This body holds twelve live M8 hexagon screws, heads down, at least 5 mm clear of a metal panel; 20,000 are needed a year, to UL 94 V-0. From the centre of its top face, the screws stand at x = ±13.25, ±39.75 and ±66.25, y = ±25.4, and M5 panel screws with 10 mm washers at x = ±80, y = ±30.5. Heads are 13 mm across flats and 5.3 high. A finger-tight nut with up to 0.18 mm of thread play sits on the top face under each terminal, which is then clamped to 4.4 kN, with 3.5 N m turning the screw. Fuses 20 mm wide bridge the rows, their bodies hanging between them, and 18 mm lugs leave towards +y. A live busbar, 20 mm wide and 3 mm thick, is centred on the -y row and joins its five screws from x = -66.25 to 39.75; its ends are at x = -75.25 and 48.75, its underside 5 mm above the top face. A cover, 175 x 82 mm outside with 1.8 mm walls at its corners, stands on the top face; at each end its tongue, 14 mm wide with its outer face at x = ±87.5, carries a barb reaching 1.7 mm further out, 2.8 mm below that face.

Turning screws, creep and clearance to the panel decide this part. It is injection moulded in flame-retardant ABS, with every opening along one pull.

Hexagonal pockets close from 13.2 to 13 mm across flats and stop the heads turning. Clamped directly, the 2 mm pocket floor would see about 55 MPa, so each head rests on three pips, 0.3 mm high, which crush at about 350 N. Their height exceeds the 0.18 mm of thread play, so the nuts then carry the clamp. Floor, pips and head take 7.6 mm of the 14 mm slab and leave 6.4 to the panel.

The underside is cored to a 2.5 mm deck, 2 mm skirt and 1 mm ribs. A 4 mm trough makes room for the fuse bodies. Dividers 1.5 mm thick part the ways, and their 6 mm posts leave 20.5 mm for a lug.

Latch slots of 5 x 17 mm end at x = ±87.7, so each barb catches by 1.5 mm. The skirt is thinned behind them to clear it.

The part in CadQuery (millimetres):

```python
"""Base. The origin is the centre of the underside, which lies on the panel; the top face is at z = 14."""

from math import cos, radians, sin, tan
import cadquery as cq

LENGTH = 181.5
WIDTH = 88
CORNER_R = 2.5
DRAFT, RIB_DRAFT = 1, 0.5
PLAY = 0.2
WAYS = 6
WAY_PITCH = 26.5
FUSE_PITCH = 50.8
HEX_AF = 13
HEX_TURN = 30  # flats face the neighbouring ways
THIN_NUT_H = 5
BAR_W = 20
BASE_H, EDGE_R = 14, 0.8
DECK_T, SKIRT_T, RIB_T, ROOT_R = 2.5, 2, 1, 0.6
POCKET_WALL, POCKET_DEPTH = 2.5, 12
PIPS, PIP_D, PIP_H, PIP_CIRCLE = 3, 1.5, 0.3, 10  # higher than the 0.18 of end play in an M8 thread
STUD_HOLE = 8.2
MOUNT_X, MOUNT_Y, MOUNT_HOLE, MOUNT_BORE = 160, 61, 6.2, 10
MOUNT_FLOOR, MOUNT_WALL, BORE_PLAY = 3, 1.8, 0.1
TROUGH_W, TROUGH_FLOOR_W = 37.5, 17.5
TROUGH_DEPTH = 4
DIVIDER_T, DIVIDER_H, DIVIDER_TOP_W, NOTCH_R = 1.5, 10, 23, 1.5
SADDLE_H, SADDLE_FROM, SADDLE_TO, SADDLE_RISE = 5, 17.5, 27, 3
BAR_RELIEF = 0.7  # between the dividers and the bar's edge
POST_Y, POST_D, POST_H = 34.5, 6, 14
POST_CORE_D, POST_CORE_DEPTH = 3, 14.5
PIN_D, PIN_H, PIN_TAPER, PIN_R = 4, 8, 4, 0.8
END_WALL_X, BUTTRESS_L = 78.5, 2.7
SLOT_W, SLOT_L = 5, 17
GUIDE_L, GUIDE_T, GUIDE_H, GUIDE_R = 6.5, 1.2, 5, 1.2
GUIDE_LEAD, BARB_ROOM = 0.5, 0.9
COVER_L = 175
COVER_W = 82
COVER_T = 1.8
WAY_X = [(i - (WAYS - 1) / 2) * WAY_PITCH for i in range(WAYS)]
STUDS = [(x, side * FUSE_PITCH / 2) for side in (-1, 1) for x in WAY_X]
MOUNTS = [(i * MOUNT_X / 2, j * MOUNT_Y / 2) for i in (-1, 1) for j in (-1, 1)]
SLOT_X = COVER_L / 2 + PLAY - SLOT_W / 2


def lean(height, angle=DRAFT):
    """How far a drafted face moves over a height."""
    return height * tan(radians(angle))


def copies(part, points):
    """The part at each of the points."""
    shape = part.val()
    return cq.Workplane().pushPoints(points).eachpoint(lambda loc: shape.moved(loc))


def hexagon(across_flats):
    """The corners of a hexagon."""
    radius = across_flats / 2 / cos(radians(30))
    angles = [radians(HEX_TURN + 60 * i) for i in range(6)]
    return [(radius * cos(a), radius * sin(a)) for a in angles]


def rounded_block(length, width, radius, height):
    """A drafted block with rounded corners."""
    plan = cq.Sketch().rect(length, width).vertices().fillet(radius)
    return cq.Workplane().placeSketch(plan).extrude(height, taper=RIB_DRAFT)


def flared_rib(length, width, height):
    """A rib that widens upwards."""
    grow = 2 * lean(height, RIB_DRAFT)
    return (
        cq.Workplane().rect(length, width)
        .workplane(offset=height).rect(length + grow, width + grow)
        .loft(ruled=True)
    )


def flared_boss(diameter, height):
    """A round boss or bore that widens upwards."""
    return (
        cq.Workplane().circle(diameter / 2)
        .workplane(offset=height).circle(diameter / 2 + lean(height, RIB_DRAFT))
        .loft(ruled=True)
    )


def trough(length, top):
    """The room for the fuse bodies, with sloping sides."""
    floor = top - TROUGH_DEPTH
    floor_x = length / 2 - lean(TROUGH_DEPTH)
    ends = (
        cq.Workplane("XZ")
        .polyline([(-length / 2, top), (-floor_x, floor), (floor_x, floor), (length / 2, top)])
        .close()
        .extrude(WIDTH / 2, both=True)
    )
    return (
        cq.Workplane("YZ")
        .polyline([(-TROUGH_W / 2, top), (-TROUGH_FLOOR_W / 2, floor),
                   (TROUGH_FLOOR_W / 2, floor), (TROUGH_W / 2, top)])
        .close()
        .extrude(length / 2, both=True)
        .intersect(ends)
    )


def base_coring():
    # The hollow under the deck, round the trough and the four mounting bosses
    depth = BASE_H - DECK_T
    belly = trough(2 * END_WALL_X + DECK_T, depth)
    coring = (
        rounded_block(LENGTH - 2 * SKIRT_T, WIDTH - 2 * SKIRT_T, EDGE_R, depth)
        .cut(copies(flared_boss(MOUNT_BORE + 2 * MOUNT_WALL, depth), MOUNTS))
        .edges(">Z").fillet(ROOT_R)
    )

    # The skirt is relieved and the corner stays square where the cover's barbs catch
    relief = cq.Workplane().rect(LENGTH - 2 * (SKIRT_T - BARB_ROOM), SLOT_L).extrude(depth, taper=RIB_DRAFT)
    coring = coring.union(relief).cut(belly)

    # Ribs across each way, along both rows and out to the mounting bosses
    across = flared_rib(RIB_T, WIDTH, BASE_H)
    along = flared_rib((WAYS - 1) * WAY_PITCH, RIB_T, BASE_H)
    outward = flared_rib(LENGTH - MOUNT_X, RIB_T, BASE_H)
    coring = (
        coring.cut(copies(across, [(x, 0) for x in WAY_X]))
        .cut(copies(along, [(0, -FUSE_PITCH / 2), (0, FUSE_PITCH / 2)]))
        .cut(copies(outward, [(i * LENGTH / 2, j * MOUNT_Y / 2) for i in (-1, 1) for j in (-1, 1)]))
    )

    # Hexagon pockets close in to the flats of the ISO 4017 M8 heads and stop them turning
    wall_af = HEX_AF + 2 * POCKET_WALL
    pocket_wall = (
        cq.Workplane().polyline(hexagon(wall_af - 2 * lean(depth, RIB_DRAFT))).close()
        .workplane(offset=depth).polyline(hexagon(wall_af)).close()
        .loft(ruled=True)
    )
    pocket = (
        cq.Workplane().polyline(hexagon(HEX_AF + 2 * lean(POCKET_DEPTH, RIB_DRAFT))).close()
        .extrude(POCKET_DEPTH, taper=RIB_DRAFT)
    )

    # Each head rests on pips that crush at about 350 N as the top nut is tightened. The lower nut then bears
    # on its thread, so the 4.4 kN on fuse and lug pass from nut to nut and not through the floor
    pips = (
        cq.Workplane(origin=(0, 0, POCKET_DEPTH))
        .polarArray(PIP_CIRCLE / 2, 0, 360, PIPS)
        .circle(PIP_D / 2)
        .extrude(-PIP_H)
    )
    coring = coring.cut(copies(pocket_wall, STUDS)).union(copies(pocket.cut(pips), STUDS))

    # The posts are hollow
    cores = (
        cq.Workplane(origin=(0, POST_Y, depth))
        .rarray(WAY_PITCH, 1, WAYS - 1, 1)
        .circle(POST_CORE_D / 2)
        .extrude(POST_CORE_DEPTH, taper=DRAFT)
    )
    return coring.union(cores)


def barrier(crest):
    """A drafted wall across the trough, under a line of (y, height above the deck)."""
    drafted = (
        cq.Workplane(origin=(0, 0, -TROUGH_DEPTH))
        .rect(DIVIDER_T, WIDTH)
        .extrude(TROUGH_DEPTH + DIVIDER_H, taper=RIB_DRAFT)
    )
    return (
        cq.Workplane("YZ")
        .polyline([(-TROUGH_W / 2, 0), (-TROUGH_FLOOR_W / 2, -TROUGH_DEPTH), (TROUGH_FLOOR_W / 2, -TROUGH_DEPTH),
                   (TROUGH_W / 2, 0), *crest])
        .close()
        .extrude(DIVIDER_T, both=True)
        .intersect(drafted)
    )


def divider():
    """The wall between two ways and its stepped post."""
    wall = barrier([(POST_Y, 0), (POST_Y, DIVIDER_H), (SADDLE_TO + SADDLE_RISE, DIVIDER_H), (SADDLE_TO, SADDLE_H),
                    (SADDLE_FROM, SADDLE_H), (DIVIDER_TOP_W / 2, DIVIDER_H), (-DIVIDER_TOP_W / 2, DIVIDER_H),
                    ((BAR_W - FUSE_PITCH) / 2 + BAR_RELIEF, THIN_NUT_H - BAR_RELIEF)])
    post = cq.Workplane(origin=(0, POST_Y, 0)).circle(POST_D / 2).extrude(POST_H, taper=DRAFT)
    pin = (
        cq.Workplane(origin=(0, POST_Y, POST_H))
        .circle(PIN_D / 2)
        .extrude(PIN_H, taper=PIN_TAPER)
        .edges(">Z").fillet(PIN_R)
    )
    notch = (
        cq.Workplane("YZ", origin=(0, 0, DIVIDER_H + NOTCH_R / 3))
        .circle(NOTCH_R)
        .extrude(DIVIDER_T, both=True)
    )
    return post.union(pin).union(wall).cut(notch)


def guide():
    """An L-shaped rib, its outer corner at the origin, rounded and chamfered to lead the cover on."""
    return (
        cq.Workplane()
        .moveTo(0, -GUIDE_L)
        .lineTo(0, -GUIDE_R)
        .tangentArcPoint((-GUIDE_R, 0), relative=False)
        .lineTo(-GUIDE_L, 0)
        .lineTo(-GUIDE_L, -GUIDE_T)
        .lineTo(-GUIDE_T, -GUIDE_T)
        .lineTo(-GUIDE_T, -GUIDE_L)
        .close()
        .extrude(GUIDE_H, taper=DRAFT)
        .edges(cq.selectors.NearestToPointSelector((0, 0, GUIDE_H)))
        .chamfer(GUIDE_LEAD)
    )


coring, fuse_room, between_ways, corner_rib = base_coring(), trough(2 * END_WALL_X, BASE_H), divider(), guide()
end_y = TROUGH_W / 2 - lean(DIVIDER_H)
end_wall = barrier([(end_y, DIVIDER_H), (-end_y, DIVIDER_H)])
base = (
    rounded_block(LENGTH, WIDTH, CORNER_R, BASE_H)
    .edges(">Z").fillet(EDGE_R)
    .cut(fuse_room)
)

# Dividers, and end walls with a buttress each
buttresses = (
    cq.Workplane(origin=(0, 0, BASE_H))
    .pushPoints([(side * (END_WALL_X + BUTTRESS_L / 2), 0) for side in (-1, 1)])
    .rect(BUTTRESS_L, DIVIDER_T)
    .extrude(DIVIDER_H, taper=RIB_DRAFT)
)
base = (
    base.union(copies(between_ways, [(x + WAY_PITCH / 2, 0, BASE_H) for x in WAY_X[:-1]]))
    .union(copies(end_wall, [(side * END_WALL_X, 0, BASE_H) for side in (-1, 1)]))
    .union(buttresses)
    .cut(coring)
)

# Corner ribs that locate the cover
corner_rib = corner_rib.translate((COVER_L / 2 - COVER_T - PLAY, COVER_W / 2 - COVER_T - PLAY, BASE_H))
base = base.union(corner_rib).union(corner_rib.rotate((0, 0, 0), (0, 0, 1), 180))

# Latch slots, stud holes and counterbored holes for M5 panel screws on ISO 7089 washers
slots = (
    cq.Workplane(origin=(0, 0, BASE_H))
    .pushPoints([(-SLOT_X, 0), (SLOT_X, 0)])
    .rect(SLOT_W, SLOT_L)
    .extrude(-DECK_T)
)
stud_holes = cq.Workplane(origin=(0, 0, BASE_H)).pushPoints(STUDS).circle(STUD_HOLE / 2).extrude(-DECK_T)
mount_bore = flared_boss(MOUNT_BORE + BORE_PLAY, BASE_H + GUIDE_H)
mount_holes = cq.Workplane().pushPoints(MOUNTS).circle(MOUNT_HOLE / 2).extrude(BASE_H)
base = (
    base.cut(slots)
    .cut(stud_holes)
    .cut(copies(mount_bore, [(x, y, MOUNT_FLOOR) for x, y in MOUNTS]))
    .cut(mount_holes)
)

result = base
```
